A safety lidar hangs head down through a hole in the robot's deck, and I need the piece that it hangs from.

Origin on the lidar's axis, at its upturned foot. The foot is 80 × 80 mm with M4 threads, 7 mm deep, at (±28, ±28). Two M8 cable plugs leave it upward at (−14, ±10) and must go on and off with the lidar in place. Three standoffs rise from the deck, level with the foot, with M4 threads at (47, 0), (−20, 47) and (−20, −47).

The lidar weighs 0.5 kg. Allow 25 N for knocks when the robot crosses a door sill. It looks out through a slot 24 mm high, so it has to hang level and stay level. Indoor air, with cables close by. With two lidars on each robot, we need 600 pieces a year.

The job is a level seat with a way through for two plugs. Three standoffs define a plane, so a flat plate cannot rock on them. It is laser-cut 3.04 mm 5052 with no bend to get out of true. Tumbling takes the sharp edges off beside the cables, and anodising finishes it.

The body matches the lidar's 80 mm square foot, with 8 mm corners. Three 12 mm wide ears reach out to the standoffs, which leaves 3.75 mm of metal round each 4.5 mm hole. The same hole size takes the four lidar screws from above.

The window is a slot of 42 × 20 mm centred on the plugs. It lets both plugs through and stays nearly 10 mm clear of the lidar's screw holes. At 25 N the plate is lightly loaded, and stiffness comes with the gauge.

The model, in build123d:

```python
"""Lidar plate. The lidar hangs under it; its plugs go in through the window."""

from build123d import *

GAUGE_11 = 3.04
CLEAR = {3: 3.4, 4: 4.5, 5: 5.5, 6: 6.6, 8: 9.0}
SIDES = {"left": 1, "right": -1}
LIDAR = (80, 80, 95)
LIDAR_POSTS = [(47, 0), (-20, 47), (-20, -47)]
LIDAR_HOLES = [(x, y) for x in (-28, 28) for y in (-28, 28)]
X, Y, Z = Vector(1, 0, 0), Vector(0, 1, 0), Vector(0, 0, 1)
SOCKETS = {
    "Shelf camera": {"usb": ("USB-C", (-14.5, 0, 8), -X, Y)},
    "Port camera": {"usb": ("USB-C", (0, -13, 11), -Y, X)},
    "Depth sensor": {"usb": ("USB-C", (0, 0, 0), -Z, X)},
    "Capture module": {**{f"usb{k}": ("USB-A", (-55 + 22 * k, 0, 26), Z, Y) for k in range(6)}, "net": ("RJ45", (-70, -8, 16), -X, Y)},
    "Motor stator": {"phases": ("MR30", (36, 0, 77), X, Y)},
    "Motor brake": {"coil": ("Micro-Fit 2x1", (36, 0, 95), X, Y)},
    "Motor encoder": {"signal": ("Micro-Fit 2x4", (36, 0, 112.5), X, Y)},
    "Lidar": {"safe": ("M8 6", (-14, 10, 0), -Z, Y), "net": ("M8 4", (-14, -10, 0), -Z, Y)},
    "Bumper switch": {"contact": ("JST XH 2", (-11, 0, 14), Z, Y)},
    "Main switch": {"in": ("ferrule", (10, 0, 40), Z, X), "out": ("ferrule", (-10, 0, 40), Z, X)},
    "Main fuse": {"in": ("ferrule", (-17, 0, 24), Z, X), "out": ("ferrule", (17, 0, 24), Z, X)},
    "Battery": {"out": ("XT90", (-70, 60, 200), Z, Y), "standby": ("Micro-Fit 2x1", (100, 65, 200), Z, Y), "can": ("Micro-Fit 2x2", (70, 65, 200), Z, Y)},
    "Converter": {"power": ("Mini-Fit 2x2", (-24, -18, 26), Z, X)},
    "Charge diode": {"in": ("Mega-Fit 2x1", (22, 0, 26), Z, Y), "plus": ("ferrule", (-22, -9, 26), Z, X), "minus": ("ferrule", (-22, 9, 26), Z, X)},
    "Contactor": {"in": ("ferrule", (10, 12, 45), Z, X), "out": ("ferrule", (10, -12, 45), Z, X), "coil": ("Micro-Fit 2x2", (-12, 0, 45), Z, Y)},
    "Safety controller": {n: (plug, (x, y, 50), Z, X) for n, plug, x, y in (  # no two of its plugs are alike
        ("front", "Micro-Fit 2x5", -12, 0), ("rear", "Micro-Fit 2x6", -38, 0), ("power", "Mini-Fit 2x1", -40, -26), ("buttons", "Micro-Fit 2x7", -34, 26),
        ("brakes", "JST XH 2", -10, 26), ("coils", "Micro-Fit 2x4", 4, -26), ("drive", "JST XH 8", 34, -26), ("net", "RJ45", 16, 24), ("floor", "Micro-Fit 2x2", 16, 0))},
    "Motor driver": {**{n + side: (plug, (s * x, y, 30), Z, X) for side, s in SIDES.items() for n, plug, x, y in (("phases ", "MR30", 36, -20), ("encoder ", "Micro-Fit 2x4", 18, 0))},
                     "safe": ("JST XH 8", (0, -20, 30), Z, X), "power": ("XT60", (-36, 20, 30), Z, X), "usb": ("USB-C", (36, 20, 30), Z, X)},
    "Lamp driver": {"in": ("Micro-Fit 2x2", (32, 0, 26), Z, X), "out": ("Micro-Fit 2x1", (-5, 0, 26), Z, X)},
    "Image computer": {"power": ("Mini-Fit 2x1", (70, 62.5, 22), Y, X), "net": ("RJ45", (0, 62.5, 40), Y, X), "fan": ("JST XH 2", (27, -62.5, 40), -Y, X)},
    "Navigation computer": {"power": ("Mini-Fit 2x1", (-20, 52.5, 14), Y, X), "net": ("RJ45", (-50, 52.5, 30), Y, X), "serial": ("JST PH 3", (5, 52.5, 14), Y, X),
                            "eye": ("USB-A", (15, 52.5, 34), Y, X), "driver": ("USB-A", (48, 52.5, 16), Y, X), "speaker": ("USB-A", (-22, 52.5, 34), Y, X),
                            "can": ("Micro-Fit 2x2", (27, 52.5, 14), Y, X), "floor": ("JST XH 4", (65, 30, 20), X, Y), "fan": ("JST XH 2", (27, -52.5, 30), -Y, X)},
    "Network switch": {**{f"net{k}": ("RJ45", (-85 + 17 * k, 0, 50), Z, X) for k in range(10)}, "power": ("Mini-Fit 2x1", (87, 0, 50), Z, Y)},
    "Speaker": {"usb": ("USB-C", (0, -28, 18), -Y, X)},
    "Fan": {"power": ("JST XH 2", (27, -40, 12), -Y, X)},
    **{f"{name} block": {"contacts": (f"Micro-Fit 2x{n}", (0, -15, -22), -Y, X)} for name, n in (("Stop", 3), ("Reset", 1), ("Release", 5))},
}
ON = (Align.CENTER, Align.CENTER, Align.MIN)
CUT = Mode.SUBTRACT


def rod(d, z0, z1, mode=Mode.ADD, at=((0, 0),)):
    with Locations(*[(x, y, min(z0, z1)) for x, y in at]):
        Cylinder(d / 2, abs(z1 - z0), align=ON, mode=mode)


with BuildPart() as plate:
    with BuildSketch():
        RectangleRounded(*LIDAR[:2], 8)
        for x, y in LIDAR_POSTS:
            SlotCenterPoint((0.8 * x, 0.8 * y), (x, y), 12)
        with Locations((SOCKETS["Lidar"]["net"][1][0], 0)):
            SlotOverall(42, 20, rotation=90, mode=CUT)
    extrude(amount=GAUGE_11)
    rod(CLEAR[4], 0, GAUGE_11, CUT, LIDAR_POSTS + LIDAR_HOLES)

result = plate.part
```
